A robot's turning range ends where a finger under its turret drives a sliding stop to the end of its track. Design the upright that the finger hits.

It stands on a weldable steel slide 66 mm wide, in a groove 27 wide and 2 deep that runs across the slide's top. A channel 32 mm wide, in which screw heads pass 3 mm below the top, leaves only 17 mm of that top on each side. Heights are from that top. The finger's lower end passes at 4 mm, and other turret parts pass at 50 mm. The finger may strike from either side, anywhere from 33 mm outboard to 6 mm inboard of the slide's centre line.

Each side carries a polyurethane pad, 66 × 38 × 12 mm. Its two M6 × 16 screws lie on the pad's mid-height, 4 mm outboard and 20 mm inboard, with their heads bearing 5 mm above the pad's back. In a crash the force is about 65 kN, centred 25 mm up. Coolant and swarf are present. We need 150 a year.

The crash load sets the thickness. A plate 66 mm wide and 25 thick, loaded with 65 kN at 25 mm above the slide, sees 65,000 × 25 / (66 × 25² / 6) = 236 MPa. S355 yields at about 345 MPa in this thickness. But only 34 mm of the foot stands on steel, which makes 65,000 × 25 / (34 × 25² / 6) = 459 MPa there, and a strike near the outboard edge adds to it. So the foot yields in a crash, and a crash test must show that it holds.

The blade is laser-cut from plate and welded into the groove, whose 2 mm of spare width takes plate at the top of its tolerance. It is 46 mm high, so it stands 44 above the slide. The finger then overlaps it by 40 mm, and the turret still clears it by 6.

Two M6 holes are tapped right through, 27 mm above the lower edge. Both pads share them: each screw enters 11 mm from its own side, which leaves 3 mm between the tips. At that height the pads end 6 mm above the slide and leave room for a fillet weld of 6 mm. That is too weak: its throat is 4.2 mm, and 34 mm of it along each face, 29 mm apart, sees 65,000 × 25 / (34 × 4.2 × 29) = 392 MPa from bending alone, where about 250 is allowed. So the lower edge has a 12 mm × 45° bevel on both faces, milled over the 17 mm at each end that stand on steel, for a full-penetration weld as strong as the plate, ground flush behind the pads. The bevels leave a land only 1 mm thick to stand on, so a jig holds the blade upright and central in the groove for welding. No weld may hang into the channel, where the screw heads pass 1 mm below the blade. The upper corners are rounded to 3 mm. Paint follows welding.

CAD program (CadQuery, mm):

```python
"""Stop blade, lying flat: x runs inboard from the slide's centre line, y up from the blade's lower edge,
which lies 2 mm below the slide's top, and z through the thickness.
STOP_Z (the slide's underside) and STOP_TOP (the blade's top) are heights above the floor."""

import cadquery as cq

STOP_LENGTH = 66
STOP_Z = 190
STOP_TOP = 266
STOP_BLADE = 25
STOP_FOOT = 32
BLADE_SUNK = 2
SLIDE_CHANNEL = 32  # the blade bridges it, and stands on steel on either side
WELD_BEVEL = 12  # at 45 degrees on both faces, for a full-penetration weld
BLADE_Z = STOP_Z + STOP_FOOT - BLADE_SUNK
STOP_PAD = (STOP_LENGTH, 38, 12)
STOP_PAD_SCREWS = (-4, 20)
STOP_PAD_Z = STOP_TOP - BLADE_Z - STOP_PAD[1] / 2
SCREW_D = 6  # tapped through, modelled at the thread's outer diameter


def blade():
    return (
        cq.Workplane("XY")
        .box(STOP_LENGTH, STOP_TOP - BLADE_Z, STOP_BLADE, centered=(True, False, False))
        .edges("|Z and >Y")
        .fillet(3)
        .faces(">Z")
        .workplane(origin=(0, 0, 0))
        .pushPoints([(x, STOP_PAD_Z) for x in STOP_PAD_SCREWS])
        .hole(SCREW_D)
    )


def weld_bevels(x):
    """Wedges along the lower edge, from the channel's sides outward; each is cut as long as the plate is thick, and so runs out past the blade's end."""
    b, t = WELD_BEVEL, STOP_BLADE
    return (
        cq.Workplane("YZ", origin=(x, 0, 0))
        .polyline([(0, 0), (b, 0), (0, b)])
        .close()
        .polyline([(0, t), (0, t - b), (b, t)])
        .close()
        .extrude(t)
    )


result = (
    blade()
    .cut(weld_bevels(SLIDE_CHANNEL / 2))
    .cut(weld_bevels(-SLIDE_CHANNEL / 2 - STOP_BLADE))
)
```
